A gear motor turns a hose reel by chain. It hangs inside a steel box, from the rear wall, through which the chain passes. Design its mounting; 150 a year.

Datum: the wall's inner face, the motor's mounting face and the shaft's height.
- The shaft is parallel to the wall, 80 mm from it, and needs 10 mm of adjustment to tension the chain.
- The motor has four M6 threads in a 53 mm square round its 18 mm shaft. Its gearbox is 90 mm long and 70 mm deep behind the mounting face.
- The chain runs 43 mm in front of that face and pulls toward the wall with up to 760 N.
- The wall has 6.6 mm holes at 28 and 170 mm behind the mounting face, each at 50 mm above and below the shaft.
- Damp air; the motor weighs 5 kg.

The chain pulls 43 mm to one side of the motor's face, and so tries to fold the bracket at its corner. From the chain to the middle of a 4 mm leg the lever is about 41 mm: 760 N × 41 mm = 31 N m. Over the leg's 132 mm height that gives 88 MPa, well inside S235's 235.

An L of 4 mm plate is therefore enough, laser-cut, folded once and zinc-plated. The leg reaches 125 mm from the wall, to the far edge of the gearbox. The foot is 190 mm long, so the outer screws work on a long lever against the twist.

The gearbox leaves only 31 mm in front of the foot at the inner pair of wall holes, too little for a socket and awkward for a spanner. The foot has pressed-in M6 nuts at all four, and the screws come from outside.

For the chain's tension the motor's four screw holes are slots, and so is the 28 mm shaft opening. Each gives 10 mm of travel.

CAD program (CadQuery, mm):

```python
"""Motor bracket. Its origin lies on the wall's inner face, at the shaft's height and on the leg's outer face, 4 mm in front of the motor's mounting face; x runs back from there, y away from the wall, z up."""

import math
import cadquery as cq

SKIN = 1.5
STRIP = 4
CLEAR = {3: 3.4, 4: 4.5, 5: 5.5, 6: 6.6, 8: 9, 10: 11, 14: 15.5}  # clearance holes
CLINCH = {4: (5.4, 7.9, 2), 5: (6.4, 8.7, 2), 6: (8.7, 11, 4)}  # clinch nuts: hole, body, height
CHAIN_06B = (9.525, 6.35, 5.72, 13.5, 8.2, 5.3)
REEL_TEETH, REEL_LINKS, REEL_CHAIN_X = (19, 19), 114, -113


def centres(chain, teeth, links):
    """The distance between two sprockets that a chain of so many links spans."""
    straight = links - sum(teeth) / 2
    return chain[0] / 4 * (straight + math.sqrt(straight ** 2 - 2 * ((teeth[0] - teeth[1]) / math.pi) ** 2))


REEL_MOTOR = (45, 70, 30, 70, 160, 18, 62, 53)
REEL_MOTOR_X = REEL_CHAIN_X + 43
TENSION = 10  # the motor slides by this in its slots
BOX_Y = 775
REEL_Y = 410
REEL_Z = 912
REEL_MOTOR_Z = 870
REEL_MOTOR_Y = REEL_Y + math.sqrt(centres(CHAIN_06B, REEL_TEETH, REEL_LINKS) ** 2 - (REEL_Z - REEL_MOTOR_Z) ** 2)
BRACKET_FOOT, BRACKET_SCREWS = 190, [(x, z) for x in (-42, 100) for z in (820, 920)]


def rel(points, origin):
    """Points of the whole layout, measured from a piece's own origin."""
    return [tuple(a - b for a, b in zip(p, origin)) for p in points]


def motor_slots(motor, origin):
    """Slots for a gear motor's shaft and screws, in which its chain is tensioned."""
    return (
        cq.Workplane("YZ")
        .center(*origin)
        .slot2D(motor[5] + 10 + TENSION, motor[5] + 10)
        .rarray(motor[7], motor[7], 2, 2)
        .slot2D(CLEAR[6] + TENSION, CLEAR[6])
        .extrude(STRIP)
    )


REAR_WALL_IN = BOX_Y + SKIN + STRIP
BRACKET_ORIGIN = (REEL_MOTOR_X - STRIP, REAR_WALL_IN, REEL_MOTOR_Z)

x, y, z = BRACKET_ORIGIN
leg = REEL_MOTOR_Y - y + 45
bracket = (
    cq.Workplane("XY")
    .polyline([(0, 0), (BRACKET_FOOT, 0), (BRACKET_FOOT, STRIP), (STRIP, STRIP), (STRIP, leg), (0, leg)])
    .close()
    .extrude(66, both=True)
    .edges(cq.selectors.NearestToPointSelector((STRIP, STRIP, 0)))
    .fillet(STRIP)
    .edges(cq.selectors.NearestToPointSelector((0, 0, 0)))
    .fillet(2 * STRIP)
)
bracket = bracket.cut(motor_slots(REEL_MOTOR, (REEL_MOTOR_Y - y, 0)))
bracket = bracket.cut(
    cq.Workplane("XZ")
    .pushPoints(rel(BRACKET_SCREWS, (x, z)))
    .circle(CLINCH[6][0] / 2)
    .extrude(-STRIP)
)

result = bracket
```
